- The lower plate of a two-blade folding propeller, between motor and blades.
- Below: the motor's flat boss, 40 mm across, with M3 threads on a radius of 15.5 mm at 45° to the blade line. An 8 mm post rises on the axis. Outside the boss a cover lies 0.2 mm lower.
- Blades pivot 32 mm from the axis on either side, each on an M5 bolt that comes down through an upper plate and a steel bush. A 16 mm washer under each root needs a flat seat.
- Four 3 mm pins stop the blades, 5.1 mm either side of the blade line and 21.3 mm out. The upper plate holds their other ends.
- Each blade pulls outward with about 2 kN at 5,200 rpm. The rotor lifts up to 139 N.
- Rain. 4,000 a year.

Two opposed pulls of 2 kN meet in this plate, so it is one straight bar from pivot to pivot with a round middle for the motor's screws. I mill it from 6061-T6 bar in one set-up, so that post hole, pivots and pin holes keep their places; then its underside is faced.

- The bar is 18 mm wide, and 8.5 mm thick at the pivots, which gives the M5 bolts their thread.
- The middle is cut down to 6 mm. The upper plate takes about half of the pull, so the narrowest section here sees 1,000 N / (18 × 6) = 9 MPa, plus some bending.
- Four lobes carry the M3 screws. Their heads are sunk 3 mm, flush with the middle and below the blade seats.
- The 8 mm hole centres the plate on the post.
- The pin holes are blind, 6 mm deep, so the pins cannot drop through.
- The underside is flat, which keeps it off the cover.

The model, in build123d:

```python
"""Hub. The lower plate, bolted to the motor's boss; z from its underside."""

import math
from build123d import *

CLEAR = {2.5: 2.9, 3: 3.4, 4: 4.5, 5: 5.5}                    # clearance holes
HUB_Z = 88.5
POST_D = 8
HUB_BOLT_R, HUB_LOBE_R, HUB_DISC_R, HUB_FLANGE_T, HUB_SINK = 15.5, 5.5, 15, 6, 3
BLADE_PIVOT, HUB_HALF_W, HUB_PAD_FROM, HUB_PAD_Z = 32, 9, 18, 97
ROOT_R = 9
TOE_IN = 2
STOP_PIN_D = 3
STOP_PIN_AT = 5.5
PIN_HOLE = 3.1
PIN_SUNK = 6


def tan(degrees):
    return math.tan(math.radians(degrees))


def polar(r, degrees):
    return r * math.cos(math.radians(degrees)), r * math.sin(math.radians(degrees))


def prism(face, z0, z1, draft=0, plane=Plane.XY):
    """The face at z0, carried to z1 and narrowing by the draft."""
    way = (0, 0, abs(z1 - z0))
    solid = Solid.extrude_taper(face, way, draft) if draft else Solid.extrude(face, way)
    return (solid if z1 > z0 else solid.mirror(Plane.XY)).moved(plane.location * Pos(0, 0, z0))


def rod(d, z0, z1, draft=0, at=(0, 0), plane=Plane.XY):
    """A round of diameter d at z0, carried to z1 and narrowing by the draft."""
    base = Plane((*at, z0), x_dir=(1, 0, 0), z_dir=(0, 0, z1 - z0))
    length = abs(z1 - z0)
    solid = Solid.make_cone(d / 2, d / 2 - length * tan(draft), length, base) if draft else Solid.make_cylinder(d / 2, length, base)
    return solid.moved(plane.location)


def block(x0, x1, y0, y1, z0, z1):
    return Solid.make_box(abs(x1 - x0), abs(y1 - y0), abs(z1 - z0), Plane((min(x0, x1), min(y0, y1), min(z0, z1))))


HUB_BOLTS = [polar(HUB_BOLT_R, 45 + 90 * k) for k in range(4)]
BLADE_PIVOTS = [(0, BLADE_PIVOT), (0, -BLADE_PIVOT)]
_pin = Vector(STOP_PIN_AT, ROOT_R + STOP_PIN_D / 2).rotate(Axis.Z, TOE_IN)
STOP_PINS = [(sx * _pin.X, sy * (BLADE_PIVOT - _pin.Y)) for sx in (1, -1) for sy in (1, -1)]


def hub_outline(ring, lobes=False):
    with BuildSketch() as sketch:
        SlotCenterToCenter(2 * BLADE_PIVOT, 2 * HUB_HALF_W, rotation=90)
        Circle(ring)
        if lobes:
            with Locations(*HUB_BOLTS):
                Circle(HUB_LOBE_R)
        fillet([v for v in sketch.vertices() if abs(v.Y) < BLADE_PIVOT - 1 and sketch.face().is_inside(Vector(v) * 0.99) and abs(v.Y) > 0.1 and min(math.dist((v.X, v.Y), (x, y)) for x, y in HUB_BOLTS) < 7
                and (not lobes or abs(Vector(v).length - ring) < 0.01 or abs(abs(v.X) - HUB_HALF_W) < 0.01)], 3.2)
    return sketch.face()


top = HUB_PAD_Z - HUB_Z
with BuildPart() as hub:
    add(prism(hub_outline(HUB_DISC_R, lobes=True), 0, top))
    add(block(-30, 30, -HUB_PAD_FROM, HUB_PAD_FROM, HUB_FLANGE_T, top), mode=Mode.SUBTRACT)
    add([rod(POST_D, 0, top)] + [rod(5, 0, top, at=at) for at in BLADE_PIVOTS] + [rod(PIN_HOLE, top - PIN_SUNK, top, at=at) for at in STOP_PINS], mode=Mode.SUBTRACT)
    for at in HUB_BOLTS:
        add([rod(CLEAR[3], 0, top, at=at), rod(6, HUB_FLANGE_T - HUB_SINK, top, at=at)], mode=Mode.SUBTRACT)

result = hub.part
```
